A motor's pinion moves the stage of a wafer machine 225 mm in a straight line. The stage needs the toothed strip that the pinion drives. Sizes count sideways from the pinion's upright axis and down from the stage's underside (mm).

- Pinion: module 1, 24 teeth, 20°, teeth thinned by 0.1. Its teeth lie 1 to 8.5 down.
- Total backlash: about 0.2.
- Two 4 mm dowels stand 2 out of the stage, 210 apart along the travel, with their near sides 20 from the axis. They set the strip's distance.
- M3 screws come through the stage 16.5 from the axis, 35 and 105 either side of the dowels' middle, and reach 4.5 down.
- At the ends of travel the pinion is 112 and 113 from that middle.
- The motor's brake holds up to 33 N.
- No lubricant; isopropanol wiping.
- 60 pieces a year.

Running dry and wiped with solvent, the teeth should need no coating, so I choose 303 stainless. Bright flat bar already has the straight back that the dowels want. Only the tooth side is faced before the teeth are cut. Cutting on one side bows drawn bar, and a middle that stands 0.27 mm nearer the pinion would use up all the backlash. So the strip is straightened after cutting, until its back is straight within 0.1 mm over the whole length.

With 83 gaps of 3.14 mm and 1 mm more at each end the strip is 262.8 mm long. That leaves at least 18 mm beyond the pinion's axis at either end of travel.

The pitch line belongs 12 mm from the pinion's axis and the dowels touch at 20 mm, so the back lies 8 mm behind the pitch line. The gaps are cut 0.1 mm wide, which with the thinned pinion gives the 0.2 mm of backlash.

The strip is 8 mm high and meets the pinion over 7 mm. At the root a tooth is 2.4 mm thick, so 33 N at its tip makes about 11 MPa. Four M3 threads take the screws, with 1.75 mm of metal between them and the tooth roots.

CAD program (FreeCAD, mm):

```python
"""Rack."""

from math import pi, radians, tan

import FreeCAD as App
import Part
from FreeCAD import Vector

MODULE = 1
PRESSURE_ANGLE = 20
BACKLASH = 0.1
RACK_BACK = 8
RACK_H = 8
RACK_GAPS = 83
RACK_SCREW_DX, STRIP_SCREW_DY = -4.5, (-105, -35, 35, 105)


def rack_blank():  # origin on the pitch line
    half = RACK_GAPS * pi * MODULE / 2 + 1
    blank = Part.makeBox(RACK_BACK + MODULE, 2 * half, RACK_H, Vector(-RACK_BACK, -half, -RACK_H))
    screws = [Part.makeCylinder(3 / 2, RACK_H, Vector(RACK_SCREW_DX, dy, -RACK_H)) for dy in STRIP_SCREW_DY]
    return blank.cut(screws)


lean, half = tan(radians(PRESSURE_ANGLE)), (pi * MODULE / 2 + BACKLASH) / 2
root, tip = half - 1.25 * MODULE * lean, half + MODULE * lean
profile = Part.makePolygon([
    Vector(-1.25 * MODULE, -root, -RACK_H),
    Vector(MODULE, -tip, -RACK_H),
    Vector(MODULE, tip, -RACK_H),
    Vector(-1.25 * MODULE, root, -RACK_H),
    Vector(-1.25 * MODULE, -root, -RACK_H),
])
gap = Part.Face(profile).extrude(Vector(0, 0, RACK_H))
gaps = [gap.translated(Vector(0, (i - (RACK_GAPS - 1) / 2) * pi * MODULE, 0)) for i in range(RACK_GAPS)]
rack = rack_blank().cut(gaps)

result = rack
Part.show(result)
```
